A loose cable bundle, 23 mm across, passes down the middle of a robot's first joint, through a hollow shaft that spins at up to 5300 rpm. The part wanted keeps the two from touching. It is held by the slowly turning deck above, whose top face is the datum: the deck is 8 mm thick with a 28.5 mm bore, and has two M3 threads opposite each other on a 35.5 mm circle. Other screw heads stand on the deck from radius 25 mm outward. The shaft's bore is 29 mm and begins 9 mm below the datum; a pulley on its lower end finishes at 76.5 mm and the heads of its screws at 79.5 mm. The cables twist ±170° and rub lightly. Inside it is dry, with some grease. Yearly need: 300.

Between a 23 mm bundle and a 29 mm spinning bore there are 3 mm a side for a wall and two gaps. I give the tube a 25 mm bore and 27.9 mm outside, a wall of 1.45 mm that clears the shaft by 0.55 mm all round.

Acetal suits it: cable jackets slide on it, and a light touch on the shaft does no harm. It is turned from bar, since at 300 a year a mould has nothing to save.

The first 8 mm under the flange are 28.4 mm across and centre the tube in the deck's bore. The rest is thinner, so only that short land has to fit. The tube is 83 mm long and ends 3.5 mm past the pulley's screw heads, which keeps the cables off them too. The flange is 43.5 mm across and 3 mm thick. It holds two M3 screws and stays 3.2 mm clear of the neighbouring heads. The edges of both mouths are broken 0.4 mm, because leads are drawn over them.

The model, in build123d:

```python
"""Base cable tube. z = 0 is the deck's top face, on which the flange lies, and z points down into the shaft."""

import math
from collections import namedtuple
from build123d import *

LEAD_IN = 0.5
SEAM_Z = 189
INDEX_W, INDEX_DEPTH = 4, 2  # on each axis a key drops into two milled slots when it stands at zero
Reducer = namedtuple("Reducer", "od t pcd n m low_d low top_d top out_d out_z out_pcd out_n out_m shaft_d bore end_d end")
REDUCER_1 = Reducer(115, 9, 102, 12, 4, 90, 27.5, 90, 18, 76, 21, 57, 12, 4, 35, 29, 42, 33.5)
REDUCER_4 = Reducer(84, 7, 74, 12, 3, 64, 28.5, 64, 17.6, 54, 20, 40, 12, 3, 24, 19, 32, 35.5)
PITCHES = {2.5: 0.45, 3: 0.5, 4: 0.7, 5: 0.8, 6: 1, 10: 1, 16: 1.5, 20: 1, 24: 1.5}
CLEAR = {3: 3.4, 4: 4.5, 5: 5.5, 6: 6.6}
NECK_TOP = 198
TURRET_DECK = 229
Tube = namedtuple("Tube", "od bore length flange pcd")
TUBE_1 = Tube(28.5, 25, 83, 43.5, 35.5)
TUBE_4 = Tube(18.5, 15, 83, 31.5, 24.5)
TUBE_FLANGE = 3
LANE_TURN = 235
REDUCER_4_X = 48
FOREARM_INSIDE = 80


def turned(profile, plane=Plane.XY):
    """A profile (diameter, z) turned about the plane's z."""
    with BuildPart() as part:
        with BuildSketch(Plane(plane.origin, x_dir=plane.x_dir, z_dir=-plane.y_dir)):
            Polygon(*[(d / 2, z) for d, z in profile], align=None)
        revolve(axis=Axis(plane.origin, plane.z_dir))
    return part.part


Bore = namedtuple("Bore", "plane steps")  # steps from the mouth inward: diameter, depth, and True for a lead-in
Holes = namedtuple("Holes", "plane spots d depth")  # drilled
Tapped = namedtuple("Tapped", "plane spots m depth through", defaults=[False])
Spots = namedtuple("Spots", "plane spots d")  # spot faces, which end in the plane
Slot = namedtuple("Slot", "plane a b depth w", defaults=[INDEX_DEPTH, INDEX_W])  # for the index key or a dowel, between two centres


def ring_of(pcd, n, start=0):
    return [(pcd / 2 * math.cos(a), pcd / 2 * math.sin(a)) for a in (math.radians(start + 360 * k / n) for k in range(n))]


def facing_down(z):
    return Plane((0, 0, z), x_dir=(1, 0, 0), z_dir=(0, 0, -1))


def along_x(x, way=1, z=0):
    return Plane((x, 0, z), x_dir=(0, 1, 0), z_dir=(way, 0, 0))


def drill_depth(tapped):
    return tapped.depth if tapped.through else tapped.depth + 2 * PITCHES[tapped.m]


def bore_profile(steps):
    profile, z = [(0, 3)], 3
    for k, (d, depth, *lead) in enumerate(steps):
        if lead:
            profile += [(d + 2 * LEAD_IN, z), (d + 2 * LEAD_IN, 0)][:1 + (k == 0)] + [(d, min(z, 0) - LEAD_IN)]
        else:
            profile.append((d, z))
        profile.append((d, z := -depth))
    return [*profile, (0, z)]


def cuts(*features):
    """The solids that these features take away."""
    solids = []
    for f in features:
        if isinstance(f, Bore):
            solids.append(turned(bore_profile(f.steps), f.plane))
            continue
        if isinstance(f, Slot):
            with BuildPart() as slot:
                with BuildSketch(f.plane.offset(-f.depth)):
                    SlotCenterPoint(((f.a[0] + f.b[0]) / 2, (f.a[1] + f.b[1]) / 2), f.b, f.w)
                extrude(amount=f.depth + 2)
            solids.append(slot.part)
            continue
        if isinstance(f, Spots):
            profile = [(0, 0), (f.d, 0), (f.d, 5), (0, 5)]
        elif isinstance(f, Holes) or f.through:
            profile = [(0, 1), (f[2], 1), (f[2], -f.depth), (0, -f.depth)]
        else:
            core, end = f.m - PITCHES[f.m], -drill_depth(f)
            profile = [(0, 1), (f.m, 1), (f.m, -f.depth), (core, -f.depth), (core, end), (0, end - 0.18 * core)]
        tool = turned(profile)
        solids += [f.plane.location * Pos(x, y) * tool for x, y in f.spots]
    return solids


OUTPUT_1 = NECK_TOP + REDUCER_1.out_z - SEAM_Z  # how deep the turret sits over its reducer
TURRET_TUBE_TAPS = Tapped(facing_down(SEAM_Z + OUTPUT_1 + 2), ring_of(TUBE_1.pcd, 2, -LANE_TURN), 3, TURRET_DECK - SEAM_Z - OUTPUT_1, True)
OUTPUT_4 = REDUCER_4_X + REDUCER_4.out_z
FOREARM_TUBE_TAPS = Tapped(along_x(OUTPUT_4 + 2, -1), ring_of(TUBE_4.pcd, 2, 90), 3, FOREARM_INSIDE - OUTPUT_4, True)
Round = namedtuple("Round", "start outside inside lead", defaults=[[], 0])  # lead: the length of a taper on the end, where it passes an O-ring
EDGE = 0.4
LEAD_ANGLE = 20
CABLE_TUBE_1, CABLE_TUBE_4 = (Round(-TUBE_FLANGE, [(t.flange, 0), (t.od - 0.1, 8), (t.od - 0.6, t.length)], [(t.bore, t.length)]) for t in (TUBE_1, TUBE_4))


def round_profile(piece):
    """Half the section as (diameter, z): the outside from its start, then back along the inside, with its edges broken."""
    def run(steps):
        starts = [piece.start, *(z for _, z in steps)]
        return [point for (d, z), z0 in zip(steps, starts) for point in ((d / 2, z0), (d / 2, z))]

    end = piece.outside[-1][1]
    inside = piece.inside if piece.inside and piece.inside[-1][1] == end else [*piece.inside, (0, end)]
    corners, profile = [complex(*p) for p in (*run(piece.outside), *run(inside)[::-1])], []
    for a, b, c in zip([corners[-1], *corners], corners, [*corners[1:], corners[0]]):
        size = min(EDGE, abs(b - a) / 2.5, abs(c - b) / 2.5)
        broken = ((c - b) / (b - a)).imag > 0 and b.real > 0 and size > 0.15
        if piece.lead and b == complex(piece.outside[-1][0] / 2, end):
            profile += [b - 1j * piece.lead, b - piece.lead * math.tan(math.radians(LEAD_ANGLE))]
            continue
        profile += [b + (a - b) / abs(a - b) * size, b + (c - b) / abs(c - b) * size] if broken else [b]
    return [(2 * p.real, p.imag) for p in profile]


def round_piece(piece, *features):
    with BuildPart() as part:
        with BuildSketch(Plane.XZ):
            Polygon(*[(d / 2, z) for d, z in round_profile(piece)], align=None)
        revolve(axis=Axis.Z)
        if features:
            add(cuts(*features), mode=Mode.SUBTRACT)
    return part.part


TUBE_1_HOLES, TUBE_4_HOLES = (Holes(facing_down(-TUBE_FLANGE), [(x, -y) for x, y in taps.spots], CLEAR[3], TUBE_FLANGE + 0.5) for taps in (TURRET_TUBE_TAPS, FOREARM_TUBE_TAPS))

result = round_piece(CABLE_TUBE_1, TUBE_1_HOLES)
```
